Links a robot's waist roll servo to the yaw servo above it. Measured from the roll axis, which runs fore and aft, and from the upright yaw axis:

- Roll horn: face 73.9 mm behind the yaw axis. Its idler's face is 33.2 mm ahead. Both are 28 across, with eight M2.5 threads on a 22 mm circle and a boss of about 10 mm.
- Yaw horn: same pattern, facing down, 68 mm above the roll axis.
- Between them, the servo block's corners rise to 56 mm above the axis when it rolls 20 degrees.
- Rubber-like stops, 20 mm across, must land on this part at 20 degrees of roll, behind the servos, about 40 mm above the axis and 24 mm off its centreline, with 210 N.
- Worst load: 8.4 N m about any of the three waist axes.
- Two a year, indoors.

The block needs a bridge over it, held at both ends: a U with 107.1 mm between its cheeks. The yaw pattern sits 20.35 mm off the web's middle, because the roll servo lies behind the yaw axis.

Roll torque is what sizes the sheet. It enters at the rear cheek and twists the web on its way to the yaw horn: 8,400 / (0.3 x 28 x 4²) = 63 MPa of shear. A 3 mm sheet would see about 108, close to yield, so I take 4 mm 5052-H32 with a 4 mm inner bend radius.

The web's underside is at 64 mm, and 2.5 mm screw heads still leave over 5 mm above the rolling block. The cheeks are 28 wide, which puts their straight edges where the stops arrive. Horn patterns are drilled after bending, so that the two cheeks align.

The model, in CadQuery:

```python
"""Upper waist fork. z is the roll axis and points aft, y points up; the origin lies midway between the cheeks, 20.35 mm behind the yaw axis."""

import math
import cadquery as cq

T = 3  # the robot's usual sheet, which here only sets how deep holes are cut: this fork is UPPER_T thick; all sheet is bent at a radius of its thickness
CLEAR25 = 2.7
BIG = {"half": 23, "tail": 52.1}  # MX-106R
RAISED_H = 3
HORN_UP = 3
HORN_PCD = 22
HORN_HOLES = 8
SEAT_DOWN = 1.5  # horn and idler seat, below the raised panel
PILOT_HOLE = 10.2
BIG_FLANGE = BIG["half"] - RAISED_H
BIG_HORN = BIG["half"] + HORN_UP
WAIST_FORK_W = 28
UPPER_REACH = 68
UPPER_T = 4
CLIP_IN = 20.2
CLIP_WEB = 4.5
IDLER_WEB = 8.5  # the wall of the servo block that carries the idler, thick enough to keep the front cheek clear of a servo lead
RAIL_H = 3.2
WAIST_ROLL_Y = CLIP_IN + CLIP_WEB + RAIL_H + BIG_FLANGE
WAIST_IDLER_Y = -(CLIP_IN + IDLER_WEB + SEAT_DOWN + HORN_UP)
UPPER_SPAN = WAIST_ROLL_Y + BIG_HORN - WAIST_IDLER_Y
UPPER_MID = WAIST_IDLER_Y + UPPER_SPAN / 2


def circle_points(d, count, start=0):
    return [(d / 2 * math.cos(a), d / 2 * math.sin(a)) for a in (math.radians(start + 360 * k / count) for k in range(count))]


HORN_POINTS = circle_points(HORN_PCD, HORN_HOLES)


def horn_holes(centre, at, depth, d=CLEAR25):
    """The Robotis horn pattern: eight M2.5 on a circle of 22, round a centre hole."""
    return at.circle(centre / 2).pushPoints(HORN_POINTS).circle(d / 2).extrude(depth)


def u_block(low, high, web, tip, width, radius):
    """A block from tip to web, rounded where it meets the web."""
    return (
        cq.Workplane("XY")
        .box(width, web - tip, high - low)
        .translate((0, (web + tip) / 2, (low + high) / 2))
        .edges("|X and >Y")
        .fillet(radius)
    )


def tongue(width, reach):
    """A strip from y = reach that ends round about the origin."""
    return (
        cq.Workplane("XY")
        .moveTo(-width / 2, reach)
        .lineTo(-width / 2, 0)
        .threePointArc((0, -width / 2), (width / 2, 0))
        .lineTo(width / 2, reach)
        .close()
    )


span = UPPER_SPAN
reach = UPPER_REACH
width = WAIST_FORK_W
horn_hole = PILOT_HOLE
web_hole = PILOT_HOLE
web_offset = -UPPER_MID
t = UPPER_T

cheeks = cq.Workplane("XY", origin=(0, 0, -span / 2 - 2 * T))
web_face = cq.Workplane("XZ", origin=(0, reach, web_offset))

bracket = (
    u_block(-span / 2 - t, span / 2 + t, reach, -width / 2, width, 2 * t)
    .cut(u_block(-span / 2, span / 2, reach - t, -width / 2, width, t))
    .intersect(tongue(width, reach).extrude(span, both=True))
    .cut(horn_holes(horn_hole, cheeks, span + 4 * T))
    .cut(horn_holes(web_hole, web_face, 2 * T))
)

result = bracket
```
